A drone's arm folds by hand about an upright pin held between two plates. The pin also carries the clamping force that gives the hinge its friction.

Datum: top face of the upper plate, on the pin's axis; depths run down.

- Both plates are 2.28 mm thick with 5 mm holes; the lower one's outer face is 28.56 mm down.
- Between them the arm turns through 125° on two bronze bushes of 5.1 mm bore.
- Below the lower plate come a 0.8 mm washer and an M4 lock nut 5 mm high. Tightening the nut must draw the plates together onto springs, up to 1,300 N.
- The pin must be held from above while the nut is turned.
- In flight a separate lock carries the arm.
- Outdoors, 600 a year.

If the shank reached the washer, the nut would tighten against the pin and never load the springs. So the 4.96 mm shank ends at 28.26 mm, 0.3 mm inside the lower plate, and the nut always bears on the plate.

Below the shank a 1.3 mm relief, 3 mm in diameter, lets the M4 thread finish cleanly. It is the weakest section: 1,300 N / 7.07 mm² = 184 MPa of tension, and the nut's twist adds to it during tightening. Turning the thread under that load takes about 0.55 N·m at a friction of 0.15, and the nut's locking part can add 0.9 N·m: 16 × 1,450 N·mm / (π × 3³ mm³) = 274 MPa of shear. Together that is √(184² + 3 × 274²), about 510 MPa. A pin of 303 stainless, which yields at about 240 MPa annealed and 400 MPa cold-drawn, could yield at the relief as the nut is tightened. The pin is therefore made of 17-4 PH stainless aged to H1150, which yields at about 720 MPa. That steel turns more slowly than 303, but also needs no coating outdoors. The thread ends 35.26 mm down, 0.9 mm beyond the nut, so the locking part is fully engaged.

The head is 7.6 mm across and 1.8 mm high. A slot 1.2 mm wide and 1 mm deep takes a screwdriver to hold the pin. The shank has 0.14 mm of clearance in the bushes, enough to turn freely.

The part in build123d (millimetres):

```python
"""Hinge pin, of 17-4 PH stainless aged to H1150: its relief can see 510 MPa as the nut is tightened."""

from build123d import *

DOWN = (Align.CENTER, Align.CENTER, Align.MAX)
FLAT_Z = 12
PIN_D = 5
CHEEK_T = 2.28


def outline(points, inset=0.0, radius=0.0):
    with BuildSketch() as sketch:
        area = sum(a[0] * b[1] - b[0] * a[1] for a, b in zip(points, [*points[1:], points[0]]))
        Polygon(*(points if area > 0 else points[::-1]), align=None)
        if inset:
            offset(amount=-inset, kind=Kind.INTERSECTION)
        if radius:
            fillet(sketch.vertices(), radius)
    return sketch.sketch


def revolved(profile):
    """A body of revolution about z from (radius, z) corners."""
    with BuildPart() as part:
        revolve(Plane.XZ * outline(profile), Axis.Z)
    return part.part


def pin_profile():
    """From the head down. The shank ends inside the lower cheek, so that the lock nut on the M4 end sets the fold's friction."""
    r, shank = PIN_D / 2 - 0.02, 0.3 - 2 * (FLAT_Z + CHEEK_T)
    relief, tip = shank - 1.3, shank - 7
    return [(3.2, 1.8), (3.8, 1.2), (3.8, 0), (r, 0), (r, shank + 0.3), (r - 0.3, shank), (1.5, shank), (1.5, relief), (2, relief), (2, tip + 0.5), (1.5, tip)]


PIN_SLOT = (1.2, 1)  # for a screwdriver

profile = pin_profile()
with BuildPart() as part:
    add(revolved([(0, profile[0][1]), *profile, (0, profile[-1][1])]))
    with Locations((0, 0, profile[0][1])):
        Box(10, *PIN_SLOT, align=DOWN, mode=Mode.SUBTRACT)

result = part.part
```
